- Ties the two side plates of a small robot's shin together, so that they stay parallel and don't rack.
- The plates are 2 mm aluminium with their inner faces 40 mm apart. Each has three 2.4 mm holes in a line, 27, 36 and 45 mm below the knee axis and 16.5 mm ahead of it.
- The middle hole on the inner plate also has to hold a cable clip 2 mm thick, which must come off without loosening the shin.
- Standing on the outer edge of one foot, the 3 kg robot puts 1.0 N m of sideways bending into the shin.
- Every gram on the leg has to be swung with each step.
- Two are needed a year; dry indoor use.

The plates carry the bending themselves as a pair, 1.0 N m / 0.042 m = 24 N of push and pull. What they need between them is a spacer with some length along the shin. A plain block does this: 40 mm across, 28 mm long and 5 mm thick.

I mill it from POM. The block weighs about 8 g, against 15 g in aluminium, and it taps cleanly.

Each end has three M2 holes, 9 mm apart and 8 mm deep, in the middle of the thickness. The outer two fix the plate and resist racking over 18 mm. On the inner plate the middle one is free for the clip's screw, so the harness can be taken off while the shin stays tight. The outer holes sit 5 mm from the ends of the block, which leaves 4 mm of plastic beyond each thread.

The part in build123d (millimetres):

```python
"""Shin joiner. The origin is in the middle of its front face, 36 mm below the knee axis and 19 mm ahead of it; x runs across the shin, y up and z ahead."""

from build123d import *

HORN_FACE = 20
M2 = 2
JOINER_T = 5
JOINER_SCREW_IN = 5
JOINER_THREAD = 6
SHIN_JOINER = (22, 50, 19)  # from and to, down from the knee axis; its front face ahead of the axis
CROWN_FLAT = (8, 5)
HIGH = (Align.CENTER, Align.CENTER, Align.MAX)
CUT = Mode.SUBTRACT
sizes = SHIN_JOINER
crown = 0

length = sizes[1] - sizes[0]
with BuildPart() as block:
    Box(2 * HORN_FACE, length, JOINER_T, align=HIGH)
    if crown:
        with BuildSketch():
            Rectangle(2 * HORN_FACE, length)
        with BuildSketch(Plane.XY.offset(crown)):
            Rectangle(*CROWN_FLAT)
        loft(ruled=True)
    with Locations(*[(j * (HORN_FACE - JOINER_THREAD / 2 - 1), k * (length / 2 - JOINER_SCREW_IN), -JOINER_T / 2) for j in (-1, 1) for k in (-1, 0, 1)]):
        Cylinder(M2 / 2, JOINER_THREAD + 2, rotation=(0, 90, 0), mode=CUT)

result = block.part
```
